Air and power enter an ionizing air bar through the cover on its inlet end. In mm: y from the bar's nozzle face, z from its middle plane, h outward from the seat.
- Seats on a 62×32 earth plate, corners R4, 1.5 thick, with the bar's body flush behind.
- Six ST2.2×13 pan screws at (y,z) (3.5,±12), (14.5,±12), (57,±11). Earth lugs 0.5 thick lie under the front four.
- At y 9, an air plug: 15 mm hexagon, flats facing y, to h 6.8, then Ø14 to h 8. It turns slightly in 0.35 play. 5 bar on its Ø11.5 seal pushes it outward.
- Power jack, 16.5×15.6, at y 31.5, to h 8. A trimmer at y 46 needs a screwdriver.
- M2.5 heads to h 2.9 at (47,±8.5), (21.5,±10.6); another head to h 1.8 at (52.6,0).
- M4 insert, Ø5×6, at (57,0).
- 0 to 40 °C, ozone; 3,000 a year.

This cover has to locate on the bar, pass a jack and an air plug, and hold that plug in. Moulding it in ABS V0 gives all of these in one piece. The outside drafts 1° both ways from a step 2 mm above the seat, where the mould parts.

The 14.6 mm air hole clears the plug's nose by 0.3 mm all round, but overlaps each corner of the hexagon by 1.4 mm. So the cap catches the plug if 5 bar drives it out with 0.5×π/4×11.5² = 52 N. A 16 mm wide relief lets the hexagon turn in its play, and leaves 1.5 mm of wall beside it.

The front half of the seat is cut back 0.5 mm to stand on the earth lugs, while the rear half rests on the plate. On a flat seat the cap would rock.

A collar with 0.2 mm play centres the cap. It is 10 mm long round the duct and 2 mm elsewhere. The insert sits in a 10 mm fin between the rear screw notches. Its hole is 4.6 mm, so that the insert, set hot, melts its knurl 0.2 mm into the wall all round. At 5 mm, the insert's own diameter, the knurl would have nothing to grip and an M4 screw could pull it out.

CAD program (build123d, mm):

```python
"""Inlet cap. The program's x, y and z are the brief's y, z and h."""

from build123d import *

WIDTH = 62
THICK = 32
CORNER = 4
WALL = 2
PLAY = 0.2
TOP = THICK / 2
CAP_DEPTH, CAP_STEP, CAP_OVER, DRAFT = 9, 2, 0.5, 1
COLLAR, APRON, APRON_Y = 2, 10, 19
NOTCH_Y, NOTCH_FLOOR, FIN = 51.5, 4.5, 10
COUNTERBORE, INSERT_D, INLET_HOLE = 5, 5, 14.6
INSERT_HOLE = 4.6  # the insert's knurl melts into its wall
SCREW_HOLE, BOSS = 2.8, 7.8
SEAM_Y, DUCT_Y = 57, 9
DUCT_SCREWS = [(DUCT_Y + dy, z) for dy in (-5.5, 5.5) for z in (-12, 12)]
BACK_SCREWS = [(SEAM_Y, z) for z in (-11, 11)]
STRIP_T = 0.5
PLUG_HEX = 15
HEX_ROOM = (PLUG_HEX + 1, 12, 1)  # the inlet cap clears the hexagon as it turns in its play
JACK_Y = 31.5
JACK_L = 16.5
JACK_W = 15.6
TRIMMER_Y, TRIMMER_HOLE = 46, 4


def span(u0, u1, v0, v1, radius=0):
    """A rectangle given by its four sides."""
    with BuildSketch(mode=Mode.PRIVATE) as shape:
        with Locations(((u0 + u1) / 2, (v0 + v1) / 2)):
            Rectangle(u1 - u0, v1 - v0)
        if radius:
            fillet(shape.vertices(), radius)
    return shape.sketch


def outline(grow):
    """The bar's outside section, grown all round."""
    return span(-grow, WIDTH + grow, -TOP - grow, TOP + grow, CORNER + grow)


def make_blind_cap():
    with BuildPart() as room:
        with BuildSketch() as plan:
            add(outline(CAP_OVER - WALL + PLAY))
            with Locations(*DUCT_SCREWS):
                Circle(BOSS / 2, mode=Mode.SUBTRACT)
            with Locations((WIDTH, TOP), (WIDTH, -TOP)):  # pads under the back screws
                RectangleRounded(16, 18, 3, mode=Mode.SUBTRACT)
            offset(amount=-0.8)
            offset(amount=0.8)
        extrude(amount=CAP_DEPTH - WALL, taper=DRAFT)
        with BuildSketch(Plane.XY.offset(NOTCH_FLOOR - WALL)):
            add(span(NOTCH_Y - WALL, WIDTH + WALL, -THICK, THICK))
            add(span(0, SEAM_Y - INSERT_D, WALL - FIN / 2, FIN / 2 - WALL), mode=Mode.SUBTRACT)
        extrude(amount=CAP_DEPTH, taper=-DRAFT, mode=Mode.SUBTRACT)
        fillet(room.edges().group_by(Axis.Z)[-1], 0.5)
    with BuildPart() as cap:
        with BuildSketch(Plane.XY.offset(CAP_STEP)):
            add(outline(WALL))
        extrude(amount=-CAP_STEP - APRON, taper=DRAFT)
        extrude(outline(PLAY), -APRON, taper=-DRAFT, mode=Mode.SUBTRACT)
        with BuildSketch(Plane.XY.offset(-COLLAR)):  # the collar is long only round the duct
            add(span(APRON_Y, 2 * WIDTH, -THICK, THICK))
        extrude(amount=-APRON, taper=-DRAFT, mode=Mode.SUBTRACT)
        with BuildSketch(Plane.XY.offset(CAP_STEP)):
            add(outline(CAP_OVER))
        extrude(amount=CAP_DEPTH - CAP_STEP, taper=DRAFT)
        fillet(cap.edges().group_by(Axis.Z)[-1], 0.6)
        with BuildSketch(Plane.XY.offset(NOTCH_FLOOR)):  # notches for the back screws, either side of the fin
            add(span(NOTCH_Y, 2 * WIDTH, FIN / 2, THICK))
            add(span(NOTCH_Y, 2 * WIDTH, -THICK, -FIN / 2))
        extrude(amount=CAP_DEPTH, taper=-DRAFT, mode=Mode.SUBTRACT)
        add(room.part, mode=Mode.SUBTRACT)
        with BuildSketch(Plane.XY.offset(CAP_DEPTH)), Locations(*DUCT_SCREWS):
            Circle(COUNTERBORE / 2)
        extrude(amount=CAP_STEP - CAP_DEPTH, taper=DRAFT, mode=Mode.SUBTRACT)
        for d, places in (SCREW_HOLE, DUCT_SCREWS + BACK_SCREWS), (INSERT_HOLE, [(SEAM_Y, 0)]):
            with Locations(*places):
                Hole(d / 2)
    return cap.part


with BuildPart() as cap:
    add(make_blind_cap())
    with BuildSketch(Plane.XY.offset(CAP_DEPTH - WALL)):
        for d, y in (INLET_HOLE, DUCT_Y), (TRIMMER_HOLE, TRIMMER_Y):
            with Locations((y, 0)):
                Circle(d / 2)
        with Locations((JACK_Y, 0)):
            Rectangle(JACK_L + 2 * PLAY, JACK_W + 2 * PLAY)
    extrude(amount=WALL, mode=Mode.SUBTRACT)
    with BuildSketch():  # this half of the seat stands on the earth lugs alone
        add(outline(PLAY))
        add(span(JACK_Y, 2 * WIDTH, -THICK, THICK), mode=Mode.SUBTRACT)
    extrude(amount=STRIP_T, mode=Mode.SUBTRACT)
    with BuildSketch(), Locations((DUCT_Y, 0)):
        RectangleRounded(*HEX_ROOM)
    extrude(amount=CAP_DEPTH - WALL, taper=DRAFT, mode=Mode.SUBTRACT)

result = cap.part
```
